Two spring cans help to hold up a robot's arm. Each hangs from a pin at the elbow by an eye on its lid; this is the eye.

- Pin: 30 mm, with 28 mm between its shoulder and its end washer.
- Bush: 30 × 34 × 25 mm, pressed in.
- Lid: a flat steel disc, 200 mm across and 16 mm thick, to be welded on. Its face is 90 mm from the pin's axis.
- Pull: up to 7.5 kN along the can, rising and falling at every stroke.
- The can rocks slowly about the pin.
- Outdoors in transit, oily in use.
- Two to a robot, so 3,000 a year.

It is a plain tension eye that must weld to a steel lid, so it is cut from mild steel plate. The bush is 25 long, so the plate is 25 thick: the bush is carried over its full length, and 3 mm of float remains on the pin.

The width is 72. Beside the bush that leaves (72 - 34) × 25 = 950 mm², or 8 MPa at 7.5 kN, which is low enough for a load that never stops changing. The same width runs straight down to the lid and gives the weld two long sides. The bush itself sees 7,500 / (30 × 25) = 10 MPa.

The laser cuts the outline and a 30 mm hole. The hole is then bored to 34 with a lead-in, since a laser-cut wall isn't round enough for a press fit. The top corners are rounded to 20.

The part in CadQuery (millimetres):

```python
"""Can lug."""

import cadquery as cq

# z runs along the pin, from one face of the plate; the lid lies toward -y
LEAD_IN = 1  # chamfer of seats and spigots
PIN_BUSH_OUTSIDE = 34
PIN_BUSH_WIDTH = 25
CAN_TOP = 90
LUG_RADIUS = 36

blank = (
    cq.Workplane("XY")
    .center(0, (LUG_RADIUS - CAN_TOP) / 2)
    .rect(2 * LUG_RADIUS, LUG_RADIUS + CAN_TOP)
    .extrude(PIN_BUSH_WIDTH)
    .edges("|Z and >Y")
    .fillet(20)
)

# bush seat
result = (
    blank
    .cut(cq.Workplane("XY").circle(PIN_BUSH_OUTSIDE / 2).extrude(PIN_BUSH_WIDTH))
    .faces(">Z")
    .edges(cq.selectors.RadiusNthSelector(0))
    .chamfer(LEAD_IN)
)
```
